- Holds the left mirror's tube frame at the side of a mining truck's deck.
- Datum: deck's top surface at its outer edge; heights from there.
- Deck side, all in one plane: a box girder from -260 to -10, the deck's edge from -10 to 0, and a toe plate from 0 to 120.
- Mirror frame: a 42.4 mm tube loop whose two ends meet the stay's outer face at 170 and 840.
- Mirror and frame weigh 25 kg, centred 0.85 m outboard. Allow three times that on rough roads.
- Needed: 40 a year, one a truck.

The deck's side is one flat plane, so a flat plate can lie against girder, deck edge and toe plate and be welded to all three. It is cut from 10 mm S355.

The mirror bends it outward, across its thin direction. Three times 25 kg at 0.85 m is 625 N m. The frame's two ends, 670 apart, put that into the plate as a couple, and it is greatest at the lower end. The plate is 210 wide there, which gives 179 MPa, half of yield.

Above, the bending falls away, so the plate tapers from 240 wide at the deck to 80 at the top, 900 up. At the upper tube end it is still 91 wide, with 24 beside the tube for the weld. The foot runs 210 below the deck's surface, over most of the girder's side. Corners are rounded to 10.

The model, in CadQuery:

```python
"""Mirror stay.

x runs to the truck's rear from its front axle and y up from the ground, so the deck's top surface is at y = 4450; z = 0 lies against the deck's side.
"""

import cadquery as cq

DECK_T = 10
DECK_Z = 4450
BEAM_H = 250
DECK_UNDER = DECK_Z - DECK_T - BEAM_H

LEFT_MIRROR_Y = -2180

edge = ((120, DECK_UNDER + 50), (120, DECK_Z), (40, 5350))

result = (
    cq.Workplane("XY")
    .polyline([(LEFT_MIRROR_Y + i * half, z) for i in (1, -1) for half, z in edge[::i]])
    .close()
    .extrude(DECK_T)
    .edges("|Z")
    .fillet(10)
)
```
